In a robot vacuum's wheel drive, this gear takes the motor's motion from a brass pinion and hands it to a nylon wheel, turning freely on a fixed 2 mm steel pin at about 2,000 rpm. Heights are from the gear case's outer face: the brass pinion (12 teeth, module 0.5, shifted +0.3) spans 2.5 to 7.1 mm, 11 mm from the pin; the nylon wheel (34 teeth, module 0.6, shifted -0.3) spans 8.1 to 12.7, 13.8 mm away on the other side, and below it that gear's own small teeth, 10.2 mm across, fill 2.5 to 8.1. Bosses round the pin end at 2.4 and 12.8. The motor turns at 5,400 rpm and peaks at 14 mN m. Each robot has two, so 100,000 a year.

The centre distances fix the teeth: 32 of module 0.5 toward the motor, and 12 of module 0.6 toward the nylon wheel. The first turn the motor's 5,400 rpm into 2,025. Both sets are one acetal moulding, which runs well on steel, brass and nylon with little grease.

At peak the gear carries 14 × 32/12 = 37 mN m, or 10 N on the small teeth. Over 4.6 mm of shared width that is about 13 MPa, so acetal is strong enough. The 12 small teeth are shifted +0.3 against undercutting, and the 32 large ones -0.3 to suit the pinion.

The large wheel spans 2.5 to 6.7 mm, 1.4 clear of the nylon wheel, and its tips miss the neighbour's small teeth by 0.3. It is cored from below to a 1.6 mm web and a 1.3 mm rim, so that it shrinks evenly and stays round. The bore is 2.15 mm, and 0.1 mm of end play is left at each boss.

The model, in build123d:

```python
"""First gear."""

from math import acos, cos, degrees, pi, radians, sin, tan
from build123d import *

def polar(r, angle, at=(0, 0)):
    return at[0] + r * cos(radians(angle)), at[1] + r * sin(radians(angle))


SIDES = (-1, 1)  # left, right
PINION_TEETH, SHIFT = 12, 0.3
STAGES = [(0.5, 32), (0.6, 34), (0.7, 36), (0.8, 34)]  # module and wheel teeth: 64.2 to 1


def discs(places, d):
    return Sketch([Face(Wire.make_circle(d / 2, Plane(origin=(*at, 0)))) for at in places])


def disc(d, at=(0, 0)):
    return discs([at], d)


def gear_outline(module, teeth, shift, phase=0):
    """20 degree involute teeth, each thinned by 0.1 module."""
    pitch, pressure = module * teeth / 2, radians(20)
    base, tip, root = pitch * cos(pressure), pitch + module * (1 + shift), pitch - module * (1.25 - shift)
    involute = lambda r: tan(acos(min(base / r, 1))) - acos(min(base / r, 1))
    half = lambda r: degrees((pi / 2 + 2 * shift * tan(pressure) - 0.1) / teeth + involute(pitch) - involute(r))
    radii = (max(base, root), (max(base, root) + tip) / 2, tip)
    edges = []
    for k in range(teeth):
        a, b = (k + phase) * 360 / teeth, (k + phase + 1) * 360 / teeth
        edges += [Edge.make_three_point_arc(*(polar(r, a + way * half(r)) for r in radii)) for way in SIDES]
        edges += [Edge.make_line(polar(tip, a - half(tip)), polar(tip, a + half(tip))), Edge.make_line(polar(root, a + half(root)), polar(root, b - half(root)))]
        if base > root:
            edges += [Edge.make_line(polar(root, a + way * half(root)), polar(base, a + way * half(root))) for way in SIDES]
    return Sketch([Face(Wire.combine(edges)[0])])


def prisms(outline, z0, z1, angle=0, on=Plane.XY):
    """The outline from z0 to z1, drafted so that it narrows toward z1."""
    solids = []
    for face in outline.faces():
        solid = Solid.extrude(Pos(0, 0, z0) * face, (0, 0, z1 - z0))
        if angle:
            walls = [f for f in solid.faces() if abs(f.normal_at().Z) < 0.01]
            solid = solid.draft(walls, Plane(origin=(0, 0, z0), z_dir=(0, 0, z1 - z0)), angle)
        solids.append(on.location * solid)
    return solids


def pad(outline, z0, z1, angle=0, on=Plane.XY):
    add(prisms(outline, z0, z1, angle, on))


def pocket(outline, z0, z1, angle=0, on=Plane.XY):
    add(prisms(outline, z0, z1, angle, on), mode=Mode.SUBTRACT)


GEAR_LOW = 2.5
GEAR_HIGH = 12.7
stage = 0
face = GEAR_LOW
step = 6.7
end = GEAR_HIGH

module, teeth = STAGES[stage]
way = 1 if end > face else -1
with BuildPart() as gear:
    pad(gear_outline(module, teeth, -SHIFT, 0.5), face, step)
    pad(gear_outline(STAGES[stage + 1][0], PINION_TEETH, SHIFT), step, end)
    pocket(disc(module * (teeth - 3.1) - 2.6) - disc(5), face, step - 1.6 * way)
    pocket(disc(2.15), face, end)

result = gear.part
```
